Under a drone's spray tank, the outlet is closed by a cap that also carries the hose to the pump. Unscrewing it opens the tank for rinsing.
- Neck on the tank: outside thread 36 mm, pitch 3 mm, 12 mm long from the lip. A foot 40 mm across begins 16.5 mm from the lip.
- Rubber ring between lip and cap: 37 mm outside, 20 mm inside, 2 mm thick, squeezed to 1.7 mm. It has to stay in the cap.
- Hose elbow: G1/4 male thread, 7 mm long, screwed in from outside on the cap's axis. The hose tugs on it in flight.
- Worked by hand, without tools, and wet with chemicals.
- Pressure is the liquid's head, 0.03 bar.
- The yearly need is 200.

The elbow decides the end wall. I make it 8 mm thick and tap G1/4 right through, so the elbow's whole 7 mm thread is held and its end stays 1 mm short of the seal's face. A wall under 7 mm would leave part of that thread without support against the hose's tugs.

The cap is turned from acetal, which is stiff enough to hold both threads and slides well on a plastic neck.

The skirt is 16 mm long. When the ring is squeezed it ends 14.3 mm from the lip, 2.2 mm short of the neck's foot. About 9 mm of thread engages, or three turns, plenty for 0.03 bar. A recess of 36.4 mm behind the thread grips the 37 mm ring.

With a 4 mm wall the cap is 44 mm across. Eight flutes, 1.2 mm deep, let wet fingers turn it.

CAD program (OpenSCAD, mm):

```openscad
// Outlet cap, drawn with its end wall up; under the tank that wall faces down.

$fn = 96;

OUTLET_D = 36;
PORT_D = 13.16;
PORT_L = 8;
OUTLET_CAP = [OUTLET_D, 16, PORT_L, 8];
CAP_WALL = 4;
CAP_EDGE = 1;
CAP_RELIEF = [4.5, 0.2];
FLUTE = [10, 1.2];

module flute_places(d, flutes) {
    for (a = [0 : 360 / flutes : 359])
        rotate([0, 0, a])
            translate([d / 2 + CAP_WALL + FLUTE[0] / 2 - FLUTE[1], 0, 0])
                children();
}

// z = 0 is the face that bears on the gasket; the skirt is threaded up to its relief.
module screw_cap(d, skirt, top, flutes) {
    r = d / 2 + CAP_WALL;
    relief = CAP_RELIEF[0];
    over = CAP_RELIEF[1];

    difference() {
        rotate_extrude()
            polygon([
                [0, 0],
                [d / 2 + over, 0],
                [d / 2 + over, -relief],
                [d / 2, -relief],
                [d / 2, -skirt],
                [r, -skirt],
                [r, top - CAP_EDGE],
                [r - CAP_EDGE, top],
                [0, top]
            ]);
        flute_places(d, flutes)
            cylinder(d = FLUTE[0], h = 4 * skirt, center = true);
    }
}

difference() {
    screw_cap(OUTLET_CAP[0], OUTLET_CAP[1], OUTLET_CAP[2], OUTLET_CAP[3]);
    cylinder(d = PORT_D, h = 80, center = true);  // G1/4
}
```
